Needed: 400,000 a year of a cushion for the ends of a battery pack in a toy quadcopter, one at each end. The pack is 16 mm wide, 6 high and 25 long, weighs 3.4 g and lies on a flat bed between two upright walls 28 mm apart. The walls rise 4.8 mm above the bed, with a small slope at the top edge. Round screw posts at their ends stand 0.4 mm proud of them, facing the pack's corners, and leave at least 11.4 mm of flat wall between. Leads leave the front end of the pack just above the wall, centred 5.5 mm over the bed. When the aircraft meets a wall at 5 m/s, the pack pushes forward with 14 N, and its front end holds a small protection circuit under tape. The pack is pressed in from above with its cushions on, and must not rattle.

Centred between the walls, the pack leaves 1.5 mm at each end. Foam 2 mm thick fills this with a squeeze of 0.5 mm, which stops the rattle and still lets the pack be pushed in over the sloped edges.

The face is 10 x 4.5 mm. At that width it clears the screw posts by 0.7 mm a side, and at that height it can lie wholly behind the 4.8 mm wall and under the leads. With its 1 mm corners it has 44 mm², so the crash presses on it with 14 / 44 = 0.32 MPa. That calls for a firm grade, since a soft one would go flat and pass the blow to the protection circuit. How far it yields in the crash is to be tested: after 1.5 - 0.4 = 1.1 mm the pack's front corners strike the screw posts.

An adhesive back holds it on the pack during assembly. The shape is a plain blank from strip, cut on a steel-rule die, and the same piece serves both ends.

The part in build123d (millimetres):

```python
"""Cell buffer."""

from build123d import *

PAD_CORNER = 1
BUFFER_WIDTH = 10
BUFFER_HEIGHT = 4.5
BUFFER_THICKNESS = 2

with BuildPart() as buffer:
    with BuildSketch():
        RectangleRounded(BUFFER_WIDTH, BUFFER_HEIGHT, PAD_CORNER)
    extrude(amount=BUFFER_THICKNESS)

result = buffer.part
```
